During a catapult launch, a wedge-shaped pusher lifts a drone's right launch lug with 700 N. A fork on the carriage holds the aircraft down from above. Between them is only a thin-skinned body, so a part is needed to carry the force through it. Datum in mm: x outboard from the centreline, y aft, z up.

- The lug's solid heel lies under the belly skin, centred at x 235, from y 446 to 472.
- Two plywood ribs stand beside it, with facing sides at x 214.5 and 255.5.
- The skins are 1 thick; their surfaces are supplied. Inside there is about 32 of height at y 460.
- The upper skin has an opening of 25 × 17 centred at x 235, y 460, under the fork.
- The fork must not touch the skin.
- 150 a year.

The force should go straight up, so the post fills the space between the ribs and stands on the heel: 40.8 mm wide and 28 mm long. Its ends follow two different curved skins, which printing in PA12 gives directly.

A solid block would be needlessly heavy. Inside are 2 mm walls: one along each rib, one down the middle and one across. Together they have about 238 mm² in plan, but only the middle and cross walls stand under the head, with about 76 mm² there. So 700 N makes about 9 MPa, well under the 45 MPa or so that PA12 bears. The 2 mm plates at top and bottom spread the load and give area for bonding. The cells are open fore and aft, so loose powder comes out.

A head of 24 × 16 mm passes through the upper skin with 0.5 mm all round, and stands 1.5 mm proud. The fork therefore meets the head and never the skin. Adhesive to both ribs keeps the post upright.

The model, in build123d:

```python
"""Right launch post. Here x runs to the aircraft's left, so the post stands at x -235; y runs aft from the body's leading edge, and z up from the chord plane."""

import functools
import math
from bisect import bisect
from build123d import *

JOINT, TIP = 550, 1650
ROWS = [
    (0, 0, 570, 80, 40, 15, 0.24, 0.15),  # x, leading edge, trailing edge (None: on TAIL_LINE), height over and under the chord, nose radius, slope of the upper and of the lower face at the tail
    (130, 8, 563, 77, 39, 14, 0.24, 0.15),
    (220, 22, 550, 72, 37, 13, 0.235, 0.145),
    (305, 42, 529, 64, 34, 12, 0.225, 0.135),
    (390, 67, 502, 54, 29, 10, 0.21, 0.12),
    (475, 92, 468, 42, 22, 8, 0.19, 0.105),
    (520, 106, 451, 35, 18, 7, 0.175, 0.095),
    (560, 118, 443, 31, 15, 6, 0.165, 0.088),
    (606, 132, None, 28, 13, 5, 0.15, 0.08),
    (780, 184, None, 24.5, 10.5, 4, 0.125, 0.065),
    (1000, 250, None, 20.5, 9, 3.5, 0.125, 0.065),
    (1252, 325, None, 17, 7.5, 3, 0.125, 0.065),
    (1338, 353, None, 15.5, 7, 3, 0.125, 0.065),
    (1424, 388, None, 14, 6.5, 3, 0.125, 0.065),
    (1511, 428, None, 12, 6, 2.8, 0.125, 0.065),
    (1597, 475, None, 9.5, 5.3, 2.6, 0.125, 0.065),
    (TIP, 509, None, 8, 4.8, 2.5, 0.125, 0.065),
]
TAIL_LINE = (606, 448), (TIP, 609)
TAIL_EDGE = 0.6  # half the thickness of the trailing edge
TAIL_FLAT, TAIL_TAPER = 74, 0.022  # the flat faces ahead of it: their width at the joint, and its loss a mm of span
CREST = 0.38  # where each section has its full height, as a share of its curved part
SKIN = 1.0
BOND = 0.1  # bond line under a skin
LINING = SKIN + BOND
LUG_X = 235
POST_Y, POST_WALL, POST_HEAD, POST_PROUD = (446, 474), 2, (24, 16), 1.5
PLY = 3
LUG_RIB_X = (213, 257)


def along(line, x):
    """The y of a straight line in plan at x."""
    (x0, y0), (x1, y1) = line
    return y0 + (y1 - y0) * (x - x0) / (x1 - x0)


def between(rows, x):
    """A row's values at any x, on curves that pass through the rows and never overshoot them."""
    i = min(bisect([r[0] for r in rows], abs(x)), len(rows) - 1) - 1
    rate = lambda j, c: (rows[j + 1][c] - rows[j][c]) / (rows[j + 1][0] - rows[j][0])

    def slope(j, c):
        a, b = rate(j - 1, c) if j else 0, rate(min(j, len(rows) - 2), c)
        return 2 * a * b / (a + b) if a * b > 0 else 0

    h = rows[i + 1][0] - rows[i][0]
    t = (abs(x) - rows[i][0]) / h
    return [(1 + 2 * t) * (1 - t) ** 2 * rows[i][c] + t * (1 - t) ** 2 * h * slope(i, c) + t * t * (3 - 2 * t) * rows[i + 1][c] + t * t * (t - 1) * h * slope(i + 1, c) for c in range(1, len(rows[0]))]


@functools.cache
def station(x):
    return between([(*r[:2], r[2] or along(TAIL_LINE, r[0]), *r[3:]) for r in ROWS], x)


def height(x, y, side):
    """The aerofoil: how far its upper (side 1) or lower (-1) face lies from the chord. A round nose runs into a flat tail."""
    lead, trail, top, bottom, nose, top_slope, bottom_slope = station(x)
    peak, slope = (top, top_slope) if side > 0 else (bottom, bottom_slope)
    flat = TAIL_FLAT - max(abs(x) - JOINT, 0) * TAIL_TAPER
    run = trail - flat - lead
    v, w = 1 - max(y - lead, 0) / run, 1 - CREST
    if v <= 0:
        return TAIL_EDGE + slope * (trail - y)
    a = TAIL_EDGE + slope * flat
    b = a / 2 + slope * run
    n = math.sqrt(2 * nose * run) - a - b
    c = (peak / math.sqrt(CREST) - a - b * w - n * w**7) / (w**2 - w**7)
    return math.sqrt(1 - v) * (a + b * v + c * v**2 + (n - c) * v**7)


def rise(x, y, side):
    return (height(x, y + 1e-4, side) - height(x, y - 1e-4, side)) / 2e-4


def level(x, y, depth=0, side=-1):
    """The z of the surface that lies depth under the outer face."""
    return side * (height(x, y, side) - depth * math.hypot(1, rise(x, y, side)))


def slab(x0, x1, y0=-300, y1=900, z0=-300, z1=300):
    return Solid.make_box(x1 - x0, y1 - y0, z1 - z0, Plane((x0, y0, z0)))


def frame_of(hatch):
    return Pos(hatch[0], hatch[1]) * Rot(0, 0, hatch[4])


def outline(hatch, grow=0, radius=0):
    """A rectangle in plan, grown all round; hatch holds its centre x and y, width, length and turn."""
    face = Face.make_rect(hatch[2] + 2 * grow, hatch[3] + 2 * grow)
    return frame_of(hatch) * (face.fillet_2d(radius, face.vertices()) if radius else face)


def prism(face, z0=-150, z1=150):
    return Solid.extrude(Pos(0, 0, z0) * face, (0, 0, z1 - z0))


def edges_of(x0, x1, y0, y1):
    return (x0 + x1) / 2, (y0 + y1) / 2, x1 - x0, y1 - y0, 0


def inside(hatch, depth, grow=2, side=-1):
    """Over such a rectangle and grow round it: all that lies more than depth inside the lower (or upper) face."""
    w, l, wires = hatch[2] + 2 * grow, hatch[3] + 2 * grow, []
    across, lengthwise = max(round(w / 20), 4), max(round(l / 12), 6)
    for i in range(across + 1):
        plan = [(frame_of(hatch) * Pos(w * (i / across - 0.5), l * (k / lengthwise - 0.5))).position for k in range(lengthwise + 1)]
        points = [Vector(p.X, p.Y, level(p.X, p.Y, depth, side)) for p in plan]
        far = [points[-1], plan[-1] - Vector(0, 0, 120 * side), plan[0] - Vector(0, 0, 120 * side), points[0]]
        wires.append(Wire([Edge.make_spline(points, parameters=list(range(len(points)))), *map(Edge.make_line, far, far[1:])]))
    return Solid.make_loft(wires)


def layer(hatch, face, outer, inner, grow=2, side=-1):
    """The piece of belly (or back) within face, between two depths."""
    return (prism(face, z1=100) & inside(hatch, outer, grow, side)) - inside(hatch, inner, grow + 1, side)


def post_head(grow=0):
    return outline((LUG_X, sum(POST_Y) / 2, *POST_HEAD, 0), grow, 3 + grow)


def make_left_launch_post():
    """It stands on the lug's heel, between the lug ribs, and its head comes through the back: the 700 N with which the carriage wedges the lug up go straight through it into the carriage's fork"""
    x0, x1, middle = LUG_RIB_X[0] + PLY / 2 + BOND, LUG_RIB_X[1] - PLY / 2 - BOND, sum(POST_Y) / 2
    area = edges_of(x0, x1, *POST_Y)
    room = lambda depth: inside(area, depth) & inside(area, depth, 3, 1)
    with BuildPart() as post:
        add(prism(outline(area)) & room(LINING))
        add((room(LINING + POST_WALL) & slab(x0 + POST_WALL, x1 - POST_WALL)).cut(slab(x0, x1, middle - POST_WALL / 2, middle + POST_WALL / 2), slab(LUG_X - POST_WALL / 2, LUG_X + POST_WALL / 2)), mode=Mode.SUBTRACT)
        add(layer(area, post_head(), -POST_PROUD, LINING + 1, side=1))
    return post.part


part = make_left_launch_post()

with BuildPart() as twin:
    add(part.mirror(Plane.YZ))

result = twin.part
```
